A forearm cuff for a hand prosthesis has a controller case with a battery holder hinged along each side. Design the lower half of the case, which carries board and hinges.

Datum: hand end, middle, on the parting plane. X to the elbow, Z away from the arm.

- The lid is 76 × 37 mm outside, with 1.5 mm walls. Its sides are cut away up to Z 3.3 from X 2.7 to 63.3.
- Board underside at Z 1; screws of 2.2 mm at X 19 and 58, Y ±13, going up into the lid.
- A push button presses on the board at X 9.5, Y −11.
- Hinge axes at Y ±21, Z 1.5, each a 2 mm rod. Each holder has two lugs, 6 mm wide, centred at X 9.3 and 56.7, and swings from 20° to 65° below the case.
- Battery leads, 2.8 mm thick, cross the side walls at X 71, Z 4.5.
- At the hand end the cuff's collar stands on the parting plane. Its neck, 26 mm wide and 8 mm high, passes the lid's end wall; the flange behind it is 31 mm wide and reaches X 3.3.
- Strap pull: 20 N on each rod.
- A soft pad lies underneath, against the arm. Yearly need: 150.

The strap's pull arrives at the hinges, so I carry each rod on both sides of every holder lug. That makes four lugs a side, 3 mm wide, with 0.3 mm of play beside the holder's. At 20 N each bears 5 N on 3 × 2 mm, under 1 MPa. They stand on rails along both long sides, and the floor is thickened from 2 to 2.8 mm between the rails.

Lugs, rails and floor print as one piece in PA12 powder, dyed dark grey. The hinge holes are printed at 1.94 mm and reamed to 1.98 mm from both ends, because a 2 mm rod has to line up through all four. The last 0.02 mm is their grip on the rod, and nothing else keeps it from sliding out.

Round pads carry the board at Z 1, and a 4 mm post stands under the button so that a press doesn't bend the board. Screw heads sink 1.9 mm into the underside, clear of the pad. A 0.8 mm lip locates the lid. Small tongues close the lid's slots under the battery leads, and clamp them too. A lead's underside lies at Z 3.1, and a tongue that ended there wouldn't squeeze it, so they stand 0.3 mm higher, to Z 3.4.

The part in FreeCAD (millimetres):

```python
"""Case base.

The origin lies at the hand end, 4.5 above the parting plane. X points to the hand, so X and Y have the opposite sign to the brief's.
"""

import FreeCAD as App
import Part
from FreeCAD import Vector

PIVOT_SEAT = 1.94
NECK = (26, 8)
CASE_L, CASE_W, CASE_H, CASE_WALL, CASE_FLOOR = 76, 37, 13, 1.5, 2
CASE_SPLIT = CASE_FLOOR - CASE_H / 2
CASE_SCREWS = [(x, y) for x in (-19, -58) for y in (-13, 13)]
BOARD_AT = (-38.8, -3.5)
BUTTON = (-9.5, 11)
HINGE_Y = 21
HINGE_Z = -3
ROD_X = (-63, -3)
HINGE_LUG = 3
HINGE_R, HINGE_PLAY, RAIL_TOP = 2.2, 0.3, -1.5
HINGES_X = (ROD_X[0] + 2 * HINGE_LUG + HINGE_PLAY, ROD_X[1] - 2 * HINGE_LUG - HINGE_PLAY)  # a holder's two lugs, each between two of the case
HINGE_WIRE_X = -71
HINGE_WIRE_D = 2.8
SIDES = {"Ulnar": 1, "Radial": -1}


def wide(width, middle=0):
    return middle - width / 2, middle + width / 2


def slab(xs, ys, zs):
    return Part.makeBox(xs[1] - xs[0], ys[1] - ys[0], zs[1] - zs[0], Vector(xs[0], ys[0], zs[0]))


def uprights(points, d, z0, z1):
    """Holes or bosses along Z."""
    return [Part.makeCylinder(d / 2, z1 - z0, Vector(x, y, z0)) for x, y in points]


def case_plan(z, height, inset=0):
    block = slab(wide(CASE_L - 2 * inset, -CASE_L / 2), wide(CASE_W - 2 * inset), (z, z + height))
    corners = [e for e in block.Edges if abs(e.CenterOfMass.z - z - height / 2) < 0.01]
    return block.makeFillet(max(3 - inset, 0.5), corners)


base = case_plan(-CASE_H / 2, CASE_FLOOR)
base = base.makeFillet(0.8, [e for e in base.Edges if e.CenterOfMass.z < -CASE_H / 2 + 0.01])
lip = case_plan(CASE_SPLIT, 0.8, CASE_WALL + 0.2)  # lip that locates the lid
lip = lip.cut(case_plan(CASE_SPLIT, 0.8, CASE_WALL + 1.2))
base = base.multiFuse([
    lip,
    slab(ROD_X, wide(CASE_W - 1), (CASE_SPLIT, CASE_SPLIT + 0.8)),  # the floor is thicker from rail to rail
    slab((ROD_X[0] - 3, ROD_X[0]), wide(CASE_W - 2 * CASE_WALL - 1), (CASE_SPLIT, CASE_SPLIT + 0.8)),
]).removeSplitter()
base = base.cut(slab((-5, 0), wide(NECK[0] + 6), (CASE_SPLIT, 0)))  # room for the collar's neck and flange
base = base.multiFuse(uprights(CASE_SCREWS + [BUTTON], 6.4, CASE_SPLIT, BOARD_AT[1])[:-1]
                      + uprights([BUTTON], 4, CASE_SPLIT, BOARD_AT[1])).removeSplitter()
for hole in uprights(CASE_SCREWS, 2.4, -CASE_H / 2, 0) + uprights(CASE_SCREWS, 4.5, -CASE_H / 2, -CASE_H / 2 + 1.9):
    base = base.cut(hole)

rails = []
for s in SIDES.values():
    rail_y = wide(CASE_WALL, s * (CASE_W - CASE_WALL) / 2)
    rails.append(slab(wide(HINGE_WIRE_D - 0.3, HINGE_WIRE_X), rail_y, (CASE_SPLIT, 0.3 - HINGE_WIRE_D / 2)))  # squeezes the battery lead by 0.3
    rails.append(slab(ROD_X, rail_y, (-CASE_H / 2, RAIL_TOP)))  # carries the lugs, and stops the holder
base = base.multiFuse(rails).removeSplitter()

lugs = []
for x in (x for middle in HINGES_X for x in wide(3 * HINGE_LUG + 2 * HINGE_PLAY, middle)):
    x0 = x - HINGE_LUG / 2
    points = [(CASE_W / 2, CASE_SPLIT - 1.2), (HINGE_Y, HINGE_Z - 2), (HINGE_Y, RAIL_TOP), (CASE_W / 2, RAIL_TOP)]
    outline = Part.makePolygon([Vector(x0, y, z) for y, z in points + points[:1]])
    lug = Part.Face(outline).extrude(Vector(HINGE_LUG, 0, 0))
    pivot = Vector(x0, HINGE_Y, HINGE_Z)
    lug = lug.fuse(Part.makeCylinder(HINGE_R, HINGE_LUG, pivot, Vector(1, 0, 0)))
    lug = lug.cut(Part.makeCylinder(PIVOT_SEAT / 2, HINGE_LUG, pivot, Vector(1, 0, 0))).removeSplitter()
    lugs += [lug, lug.mirror(Vector(0, 0, 0), Vector(0, 1, 0))]
base = base.multiFuse(lugs).removeSplitter()

result = base
Part.show(result)
```
